Design the body of a closed 5.6 kW, 3,500 rpm pump motor that sheds about 700 W to air blown along it from the rear; 1,500 a year, for dusty, wet sheds. Counting back from the motor's front face, it holds a stator core 175.1 across from 76 to 188, against 15.3 N m and starting peaks. It takes end shields at 65 (spigot 170.98) and 243 (spigot 174.98), both 6 deep, each with four M8 bolts at 45° on a 97 radius that reach 14 in. It stands on four 3/8 in bolts, 190.5 across and 139.7 along, centred at 158.75, with the shaft 114.3 above the plinth. On one side a terminal box, 95 square with M5 screws on a 60 square, seats 110 from the axis at 154; eleven 3 mm leads reach it from the rear winding. Inside the box's floor opening the frame takes an M5 earth screw, 14 ahead of the box's middle and 4.5 below it, for the lead that bonds frame and box. An M10 eyebolt on top lifts the 72 kg set, with a sling round the pump end to keep it level, and a 106 x 58 rating plate needs a place.

Heat, a true bore and feet in one piece point to grey iron, sand cast feet down. The fins stand in four banks of nine, parallel within each bank rather than radial, so that pattern and side cores can draw. They taper from 5 to 3.6 and run lengthwise, with the air.

Between the banks, four ribs 24 wide put enough iron round the shields' M8 threads; the wall over the core is only 6.5.

One 175 bore runs in from the rear and serves both the stator and the rear shield. It stops at a shoulder where the bore drops to 171, which places the core lengthwise and centres the front shield. Both diameters are finished in one holding, because they set the air gap. The core is 0.1 tight, and a tapped M10 hole takes a set screw that locks it against starting torque.

The 46 x 40 window for the leads sits 19 behind the frame's middle, toward the rear winding. The soles are relieved by 2 in the middle, so the feet bear at their ends.

CAD program (CadQuery, mm):

```python
"""Motor frame.

The origin lies on the shaft's axis at the frame's middle, 154 behind the motor's front face; Z points to the front and Y up.
"""

from math import cos, radians, sin, sqrt
import cadquery as cq

INCH = 25.4
EDGE = 0.5
SCREW_D = 3 / 8 * INCH
SCREW_PITCH = INCH / 16
THREADS = {4: (0.7, 3.3), 5: (0.8, 4.2), 8: (1.25, 6.8), 10: (1.5, 8.5), SCREW_D: (SCREW_PITCH, 8)}  # pitch, tap drill
TAP_RUNOUT = 3  # pitches drilled beyond a blind thread
SHAFT_HEIGHT = 4.5 * INCH
FOOT_HOLE_D, FOOT_HOLES_ACROSS, FOOT_HOLES_ALONG, FOOT_HOLES_AT = 10.4, 7.5 * INCH, 5.5 * INCH, -6.25 * INCH
FRAME_R, FRAME_FRONT, FRAME_L = 94, -65, 178
FRAME_MID = FRAME_FRONT - FRAME_L / 2
FINS, FIN_PITCH, FIN_T, FIN_ROOT_T, FIN_H, FIN_R, FIN_RAMP = 9, 12, 3.6, 5, 20, 108.5, 26
RIB_W, RIB_R, BOLT_CIRCLE_R, BOLT_D = 24, 106, 97, 8
BOLT_TAP_L = 16.5
FOOT_IN, FOOT_OUT, FOOT_T, FOOT_WEB, FOOT_ROOT, FOOT_L, FOOT_RELIEF = 71, 112, 15.5, 8, -49, 175, 2
GUSSET_PITCH, GUSSET_T = 66, 6
BOX_SEAT, BOX_W = 110, 102
WINDOW, WINDOW_AT = (46, 40, 5), -19  # for the leads
PLATE_R = 111
PLATE_ANGLE = 135
RIVET_PITCH = 72
RIVET_D = 3
RIVET_HOLE_L = 8
EYE_SEAT = 111
EYE_THREAD = 10
CORE_D = 175
CORE_FRONT = -76
FRONT_BORE = 171
STATOR_SCREW, STATOR_SCREW_AT = (10, 12), 35  # locks the core against its starting torque
BOX_NECK_W = 96
NECK_CORNER = 6
BOX_SCREW = (5, 16)
BOX_SCREW_PITCH = 60
BOX_TAP_L = 11.5
TAG_REACH = 9
FRAME_EARTH_AT = 14


def polar(radius, angle):
    return radius * cos(radians(angle)), radius * sin(radians(angle))


def radial(angle, radius, at=0):
    """A place that faces away from the shaft, with its X along the shaft."""
    return cq.Workplane(cq.Plane((*polar(radius, angle), at), (0, 0, 1), (*polar(1, angle), 0)))


BOX_HOLES = [(x, y) for x in (-BOX_SCREW_PITCH / 2, BOX_SCREW_PITCH / 2) for y in (-BOX_SCREW_PITCH / 2, BOX_SCREW_PITCH / 2)]
FRAME_EARTH = (FRAME_EARTH_AT, -TAG_REACH / 2)
RIVET_HOLES = [(-RIVET_PITCH / 2, 0), (RIVET_PITCH / 2, 0)]


def outline(*corners):
    """A closed outline; a third number rounds that corner."""
    points = [corner[:2] for corner in corners]
    sketch = cq.Sketch().polygon(points + points[:1])
    for u, v, radius in (corner for corner in corners if len(corner) == 3):
        sketch = sketch.reset().vertices(cq.selectors.NearestToPointSelector((u, v, 0))).fillet(radius)
    return sketch.reset()


def rounded_rect(width, height, radius):
    return cq.Sketch().rect(width, height).vertices().fillet(radius).reset()


def turned(*corners):
    """A half section (r, z) turned about the shaft."""
    return cq.Workplane("XZ").placeSketch(outline(*corners)).revolve(360, (0, 0, 0), (0, 1, 0))


def tapped_hole(places, d, depth):
    pitch, drill = THREADS[d]
    return places.cboreHole(drill, d, depth, depth + TAP_RUNOUT * pitch)


def frame_outside():
    end, sole, top, web = FRAME_L / 2, -SHAFT_HEIGHT, FOOT_T - SHAFT_HEIGHT, FOOT_IN + FOOT_WEB
    rear = cq.Workplane("XY", origin=(0, 0, -end))

    # four banks of fins
    fin = outline((FIN_ROOT_T / 2, -FIN_H), (FIN_T / 2, 0, 1.2), (-FIN_T / 2, 0, 1.2), (-FIN_ROOT_T / 2, -FIN_H))
    offsets = [(n - FINS // 2) * FIN_PITCH for n in range(FINS)]
    bank = rear.placeSketch(
        *[fin.moved(cq.Location((x, sqrt(FIN_R ** 2 - x ** 2), 0))) for x in offsets]
    ).extrude(FRAME_L)
    frame = rear.circle(FRAME_R).extrude(FRAME_L)
    for angle in (0, 90, 180, 270):
        frame = frame.union(bank.rotate((0, 0, 0), (0, 0, 1), angle))
    frame = frame.edges("|Z").filter(lambda edge: edge.Center().Length < FRAME_R + 1).fillet(2)

    nose = [(0, end), (FRAME_R + 2.5, end), (FIN_R - 4, end - 2, 6), (FIN_R + 1, end - FIN_RAMP)]
    frame = frame.intersect(turned(*nose, *((r, -z, *rest) for r, z, *rest in nose[::-1])))

    rib = (
        cq.Workplane("XY")
        .box(RIB_W, RIB_W, FRAME_L)
        .edges("|Z").fillet(6)
        .faces("|Z").edges().chamfer(2)
        .translate((RIB_R - RIB_W / 2, 0, 0))
    )
    for angle in (45, 135, 225, 315):
        frame = frame.union(rib.rotate((0, 0, 0), (0, 0, 1), angle))

    foot = rear.placeSketch(
        outline((FOOT_IN, sole), (FOOT_OUT, sole), (FOOT_OUT + 0.5, top, 2), (web, top, 5), (web, FOOT_ROOT),
                (FOOT_IN - 12, FOOT_ROOT), (FOOT_IN - 1, -80, 20))
    ).extrude(FRAME_L)
    side = [(sole + FOOT_RELIEF, GUSSET_PITCH / 2), (sole, GUSSET_PITCH / 2 + 3), (sole, FOOT_L / 2), (FOOT_ROOT, end - 0.2)]
    foot = foot.intersect(
        cq.Workplane("YZ").placeSketch(outline(*side, *((y, -z) for y, z in side[::-1]))).extrude(2 * FOOT_OUT)
    )
    for at in (-GUSSET_PITCH / 2, GUSSET_PITCH / 2):
        foot = foot.union(
            cq.Workplane("XY", origin=(0, 0, at - GUSSET_T / 2))
            .polyline([(web - 2, top - 2), (FOOT_OUT - 1, top - 2), (FRAME_R, FOOT_ROOT), (web - 2, FOOT_ROOT)])
            .close()
            .extrude(GUSSET_T)
        )
    frame = frame.union(foot).union(foot.mirror("YZ"))

    # pad for the terminal box
    pad = (
        radial(180, BOX_SEAT - 36)
        .placeSketch(rounded_rect(BOX_W + 2, BOX_NECK_W + 2, NECK_CORNER))
        .extrude(36, taper=1.5)
    )
    rivet_boss = cq.Solid.makeCone(5.5, 4.5, 8)
    rivet_bosses = radial(PLATE_ANGLE, PLATE_R - 8).pushPoints(RIVET_HOLES).eachpoint(lambda loc: rivet_boss.moved(loc), True)
    eye_boss = cq.Solid.makeCone(13, 12, 20)
    eye_bosses = radial(90, EYE_SEAT - 20).eachpoint(lambda loc: eye_boss.moved(loc), True)
    return frame.union(pad).union(rivet_bosses).union(eye_bosses)


end, shoulder = FRAME_L / 2, CORE_FRONT - FRAME_MID
frame = frame_outside()
frame = frame.cut(
    turned((0, -end), (CORE_D / 2 + EDGE, -end), (CORE_D / 2, EDGE - end), (CORE_D / 2, shoulder), (FRONT_BORE / 2, shoulder),
           (FRONT_BORE / 2, end - EDGE), (FRONT_BORE / 2 + EDGE, end), (0, end))
)
frame = frame.cut(radial(180, 0, WINDOW_AT).placeSketch(rounded_rect(*WINDOW)).extrude(BOX_SEAT))

for facing in (1, -1):
    face = cq.Workplane(cq.Plane((0, 0, facing * end), (1, 0, 0), (0, 0, facing)))
    frame = tapped_hole(frame.copyWorkplane(face).polarArray(BOLT_CIRCLE_R, 45, 360, 4), BOLT_D, BOLT_TAP_L)
frame = tapped_hole(
    frame.copyWorkplane(radial(180, BOX_SEAT)).pushPoints([*BOX_HOLES, FRAME_EARTH]), BOX_SCREW[0], BOX_TAP_L
)
frame = (
    frame.copyWorkplane(radial(180, BOX_SEAT, STATOR_SCREW_AT))
    .pushPoints([(0, 0)])
    .hole(STATOR_SCREW[0], BOX_SEAT - CORE_D / 2 + 1)
)
frame = frame.copyWorkplane(radial(PLATE_ANGLE, PLATE_R)).pushPoints(RIVET_HOLES).hole(RIVET_D, RIVET_HOLE_L)
frame = (
    frame.copyWorkplane(radial(90, EYE_SEAT))
    .pushPoints([(0, 0)])
    .hole(EYE_THREAD, EYE_SEAT - CORE_D / 2 + 1)
)
frame = (
    frame.copyWorkplane(radial(270, SHAFT_HEIGHT, FOOT_HOLES_AT - FRAME_MID))
    .rarray(FOOT_HOLES_ALONG, FOOT_HOLES_ACROSS, 2, 2)
    .hole(FOOT_HOLE_D, FOOT_T + 1)
)

result = frame
```
